This part closes the rear of a drone's fuselage and carries the engine. It keeps heat and splashed petrol off the wooden end frame ahead of it.

Positions are from the centreline and the ground, in mm. The fuselage ends in a rounded section about 300 wide, from 363 to 602 high. Engine standoffs, M8: ±48 at 394 and ±75 at 510. Landing gear blocks, M6: ±80 at 395 and 470. Threads in the end frame, M6: ±124 at 480 and 560. Generator cable, engine cable and fuel hose pass in grommets for 14 mm holes, at +52, 0 and −45, all at 556. The end frame is cut away behind the engine's bolts.

The engine weighs 10 kg, centred 210 behind. A hard landing pulls each upper standoff with 0.6 kN. 24 a year.

Because the end frame is open behind the standoffs, the sheet itself has to carry the engine across those gaps. I use 3 mm aluminium 6061-T6. Steel of the same weight would be 1 mm thick and have about a ninth of the bending stiffness. Aluminium stops heat and splashes, though not a long fire. 

It stays flat, so one laser cut makes outline and holes. The outline matches the end of the fuselage.

Holes are 9 mm for the standoffs' M8 screws and 6.6 mm for the eight M6 screws. Four of those clamp sheet and gear blocks to the frame together, so landing loads go on into the frame. The three 14 mm ports lie in a row near the top.

The model, in FreeCAD:

```python
"""Firewall, drawn flat: x runs to the drone's left from the centreline, y up from the ground, z ahead from the rear face.
The fuselage's sections, from which the outline is taken, have y aft and z up."""

import math
import FreeCAD as App
import Part
from FreeCAD import Vector

HANDS = SIDES = (1, -1)
BOND = 0.1  # glue between two faces
RIM = 0.2  # the curved face of a fuselage or boom shell begins this far from its parting
CLEAR = {3: 3.4, 4: 4.5, 6: 6.6, 8: 9}
CHORD_Z = 578  # the wing's chord plane, and the parting of belly, deck and hatch
NOSE_Z = 470  # tip of the nose
HULL_WALL, BELLY_DRAFT = 2, 0.046
HULL_CORNERS = {1: 42, -1: 55}
NOSE_JOINT_Y, HATCH_JOINT_Y, HULL_END_Y = -1110, -330, 530
MID_BODY = (222, 227, 341, NOSE_Z, CHORD_Z, 635)
HULL = [
    (-1455, 0, 0, NOSE_Z, NOSE_Z, NOSE_Z, NOSE_Z),
    (-1440, 34, 32, 448, NOSE_Z, 477, 494),
    (-1400, 73, 69, 422, NOSE_Z, 495, 524),
    (-1320, 128, 123, 389, NOSE_Z, 530, 564),
    (-1220, 174, 173, 364, NOSE_Z, 562, 595),
    (NOSE_JOINT_Y, 203, 208, 350, NOSE_Z, CHORD_Z, 616),
    (-1010, 216, 221, 343, NOSE_Z, CHORD_Z, 628),
    (-880, *MID_BODY),
    (HATCH_JOINT_Y, *MID_BODY),
    (100, *MID_BODY),
    (300, 214, 219, 347, NOSE_Z, CHORD_Z, 634),
    (430, 186, 191, 354, NOSE_Z, CHORD_Z, 623),
    (550, 140, 145, 363, NOSE_Z, CHORD_Z, 601),
]
FIREWALL_T = 3
FIREWALL_SCREWS = [(h * 124, z) for h in HANDS for z in (480, 560)]
FIREWALL_PORTS = {"generator": (52, 556), "engine": (0, 556), "fuel": (-45, 556)}
PORT_D = 14
ENGINE_MOUNTS = [(h * x, z) for h in HANDS for x, z in ((48, 394), (75, 510))]
GEAR_X = 80
GEAR_SCREWS_Z = ((395, 497), (395, 470))  # front, rear: drag on the feet twists the blocks


def between(rows, t):
    """The row at t, on curves that pass through the given rows and never overshoot them."""
    steps = [b[0] - a[0] for a, b in zip(rows, rows[1:])]
    rates = [[(v - u) / h for u, v in zip(a, b)] for a, b, h in zip(rows, rows[1:], steps)]
    slopes = [rates[0], *([2 * p * q / (p + q) if p * q > 0 else 0 for p, q in zip(a, b)] for a, b in zip(rates, rates[1:])), rates[-1]]
    k = min(max(sum(r[0] <= t for r in rows) - 1, 0), len(steps) - 1)
    h, s = steps[k], (t - rows[k][0]) / steps[k]
    return [(1 + 2 * s) * (1 - s) ** 2 * a + s * (1 - s) ** 2 * h * p + s * s * (3 - 2 * s) * b + s * s * (s - 1) * h * q
            for a, b, p, q in zip(rows[k], rows[k + 1], slopes[k], slopes[k + 1])]


def evenly(values, steps, count):
    """So many values, equally far apart when measured by the steps between the given ones."""
    run = [0]
    for step in steps:
        run.append(run[-1] + step)
    spots = []
    for k in range(count):
        s = run[-1] * k / (count - 1)
        i = min(sum(r <= s for r in run), len(steps)) - 1
        spots.append(values[i] + (values[i + 1] - values[i]) * ((s - run[i]) / steps[i]))
    return spots


def curve(points):
    spline = Part.BSplineCurve()
    spline.interpolate(Points=points, Parameters=[float(k) for k in range(len(points))])
    return spline.toShape()


def skirted(points, side, skirt):
    """The curve through the points, closed by a skirt with draft that reaches past the parting."""
    a, b = points[0], points[-1]
    flare = (a - b).normalize() * (skirt / 10)
    corners = [b, Vector((b - flare).x, (b - flare).y, -side * skirt), Vector((a + flare).x, (a + flare).y, -side * skirt), a]
    return Part.Wire([curve(points), *Part.makePolygon(corners).Edges])


def pod_row(rows, y):
    tip = rows[0][0]
    return between([(math.sqrt(r[0] - tip), *r[1:]) for r in rows], math.sqrt(y - tip))[1:]


def pod_quarter(rows, corners, y, parting, side):
    """Points of a fuselage's or boom's outer face at y, from the parting to the crown or keel."""
    low, high, keel, foot, top, crown = pod_row(rows, y)
    (x0, x1), (start, end) = (low, high)[::side], ((max(top, parting), crown) if side > 0 else (foot, keel))
    if abs(start - parting) < 0.01:
        x0, start = x1, parting
    p, q = ((16 + (1.6 * size / corners[side]) ** 4) ** 0.25 for size in (x1, abs(end - start)))
    fine = [Vector(x0 + (x1 - x0) * k / 8, y, (start - parting) * k / 8) for k in range(8) if start != parting]
    for k in range(121):
        t = math.pi / 4 * (1 - math.cos(math.pi * k / 120))
        rise = (end - start) * math.sin(t) ** (2 / q)
        fine.append(Vector((x1 + BELLY_DRAFT * min(rise, 0)) * math.cos(t) ** (2 / p) if k < 120 else 0, y, start - parting + rise))
    steps = [b - a for a, b in zip(fine, fine[1:])]
    turns = [0, *(a.getAngle(b) for a, b in zip(steps, steps[1:]))]
    size = sum(s.Length for s in steps)
    return evenly(fine, [s.Length + 0.22 * size * t for s, t in zip(steps, turns)], 13)


def pod_section(rows, corners, y, parting, side, depth):
    """Half the outline at y, moved into the body by depth, square to its face."""
    here = pod_quarter(rows, corners, y, parting, side)
    behind = pod_quarter(rows, corners, y + 0.05, parting, side)
    points = []
    for k, p in enumerate(here):
        if k == len(here) - 1:
            along = Vector(-1, 0, 0)
        elif k == 0:
            along = here[1] - p
        else:
            along = (here[k + 1] - p).normalize() + (p - here[k - 1]).normalize()
        points.append(p + along.cross(behind[k] - p).normalize() * (depth * side))
    points[0] = Vector(points[0].x, points[0].y, 0)
    return points + [Vector(-p.x, p.y, p.z) for p in points[-2::-1]]


def pod(rows, corners, span, parting, side, depth, count):
    """A fuselage or boom between two values of y, on one side of its parting, which lies on z = 0."""
    first, last = span
    fine = [first + (last - first) * (k / 300) ** 1.5 for k in range(301)]
    sizes = [pod_row(rows, y) for y in fine]
    steps = [math.hypot(v - u, 3 * math.dist(a, b)) for u, v, a, b in zip(fine, fine[1:], sizes, sizes[1:])]
    rim = Vector(0, 0, side * RIM)
    wires = []
    for k, y in enumerate(evenly(fine, steps, count)):
        points = pod_section(rows, corners, y, parting, side, depth)
        if k in (0, count - 1):
            end_y = points[len(points) // 4].y
            points = [Vector(p.x, end_y, p.z) for p in points]
        left, *middle, right = points
        wires.append(skirted([left + rim, *middle, right + rim], side, 10))
    return Part.makeLoft(wires, True, False, False, 8)


def hull_half(side, depth):
    return pod(HULL, HULL_CORNERS, (NOSE_JOINT_Y - 8, HULL_END_Y + 8), CHORD_Z, side, depth, 26)


def frame_outline(skins, y, parting):
    """The room between an upper and a lower face at y, as a face in (x, z)."""
    halves = []
    for side, skin in zip(SIDES, skins):
        u0, u1, v0, v1 = skin.ParameterRange
        points = []
        for k in range(49):
            low, high = 0, 1
            for _ in range(18):
                middle = (low + high) / 2
                p = skin.valueAt(u0 + (u1 - u0) * k / 48, v0 + (v1 - v0) * middle)
                low, high = (middle, high) if p.y < y else (low, middle)
            points.append(Vector(p.x, p.z + parting, 0))
        halves.append(sorted((points, points[::-1]), key=lambda line: side * line[0].x)[1])
    upper, lower = halves
    right, left = (Vector(min(a.x, b.x, key=abs), parting, 0) for a, b in ((upper[0], lower[-1]), (upper[-1], lower[0])))
    return Part.Face(Part.Wire([curve([right, *upper[1:-1], left]), curve([left, *lower[1:-1], right])]))


def hull_outline(y):
    # the curved skin is the largest face of each half
    skins = [max(hull_half(side, HULL_WALL + BOND).Faces, key=lambda f: f.Area) for side in SIDES]
    return frame_outline(skins, y, CHORD_Z)


def hole(at, d):
    return Part.makeCylinder(d / 2, FIREWALL_T + 2, Vector(*at, -1))


GEAR_SCREWS = [[(h * GEAR_X, z) for h in HANDS for z in heights] for heights in GEAR_SCREWS_Z]


def plate(outline, openings, thick):
    flat = outline.extrude(Vector(0, 0, thick))
    return flat.cut(openings)


holes = [hole(at, CLEAR[6]) for at in GEAR_SCREWS[1] + FIREWALL_SCREWS] + [hole(at, CLEAR[8]) for at in ENGINE_MOUNTS]

result = plate(hull_outline(HULL_END_Y), holes + [hole(at, PORT_D) for at in FIREWALL_PORTS.values()], FIREWALL_T)
Part.show(result)
```
